Two of these ribs hold the six rings of a fan guard and fix it to the fan: 60,000 a year. Datum: the fan's axis on its inlet face, z outward.

The rings are of 1.6 mm wire, centred on z = 2.8, with radii from 10 to 44.5 mm in steps of 6.9. They are welded to the ribs at each crossing. The fan has holes on an 82.5 mm square, and push rivets, 4.2 mm thick with 7.8 mm heads, come through from the front. One rib serves two neighbouring holes.

A finger may push the guard's middle with 10 N. The fan's hub turns 0.8 mm below the datum face, and the guard must not touch it. No opening inside the smallest ring may pass an 8 mm ball. Expect dry indoor air, and a part that buyers see.

A V of bent wire reaches two holes with one piece; two of them make four arms. The wire is 1.8 mm thick. Tied by the rings, the arms act as two beams about 106 mm long with 5 N each. They sag by 5 × 106³ / (48 × 210,000 × 0.515) = 1.1 mm, and the rings have 2.8 mm to the hub.

The stress is then about 230 MPa, the yield of soft mild steel, so the wire is hard-drawn low-carbon steel. It welds well, and is chromed after welding.

The arms lie on the front of the rings, with 0.02 mm of overlap for the weld. Outside the last ring they crank down to the fan's face and end in open eyes. These are 5.4 mm inside, which clears the rivet while its head still covers the wire. The V's point is bent to a radius of 5.5 mm, and the openings round it stay under 7 mm.

The part in FreeCAD (millimetres):

```python
"""Guard rib."""

import math
import FreeCAD as App
import Part
from FreeCAD import Vector

FAN_PITCH = 82.5
RING_WIRE = 1.6
RING_Z = 2.8
RIB_WIRE, RIB_APEX, RIB_BEND, CRANK, EYE_R = 1.8, 5.5, 2.7, (47.5, 53), 3.6


def bend(before, corner, after, radius):
    """Start, middle and end of the arc that rounds a corner."""
    come, go = (corner - before).normalize(), (after - corner).normalize()
    half = come.getAngle(go) / 2
    reach = radius * math.tan(half)
    inward = (go - come).normalize()
    middle = corner + inward * (radius / math.cos(half) - radius)
    return [corner - come * reach, middle, corner + go * reach]


def rib_line():
    """Lines (two points) and arcs (three points) of a V with a cranked, clockwise eye at each end."""
    high, low, eye = RING_Z + (RING_WIRE + RIB_WIRE) / 2 - 0.02, RIB_WIRE / 2, FAN_PITCH / math.sqrt(2)

    # One arm along X, from the apex bend to the end of the eye
    inner = Vector(RIB_APEX, 0, high)  # the arms are square to each other
    crank_top = Vector(CRANK[0], 0, high)
    crank_foot = Vector(CRANK[1], EYE_R, low)
    eye_start = Vector(eye, EYE_R, low)
    eye_middle = Vector(eye + EYE_R / math.sqrt(2), -EYE_R / math.sqrt(2), low)
    eye_end = Vector(eye - EYE_R, 0, low)
    upper = bend(inner, crank_top, crank_foot, RIB_BEND)
    lower = bend(crank_top, crank_foot, eye_start, RIB_BEND)
    arm = [
        [inner, upper[0]],
        upper,
        [upper[-1], lower[0]],
        lower,
        [lower[-1], eye_start],
        [eye_start, eye_middle, eye_end],
        [eye_end, Vector(eye - EYE_R, 0.8, low)],
    ]

    right, left = [
        [[App.Rotation(Vector(0, 0, 1), angle).multVec(p) for p in piece] for piece in arm]
        for angle in (45, 135)
    ]
    left = [piece[::-1] for piece in left[::-1]]
    apex = [left[-1][-1], Vector(0, RIB_APEX * (math.sqrt(2) - 1), high), right[0][0]]
    return [*left, apex, *right]


line = rib_line()
path = Part.Wire([
    (Part.LineSegment(*piece) if len(piece) == 2 else Part.Arc(*piece)).toShape()
    for piece in line
])
start, following = line[0]
profile = Part.Wire([Part.Circle(start, following - start, RIB_WIRE / 2).toShape()])

result = path.makePipeShell([profile], True, False)
Part.show(result)
```
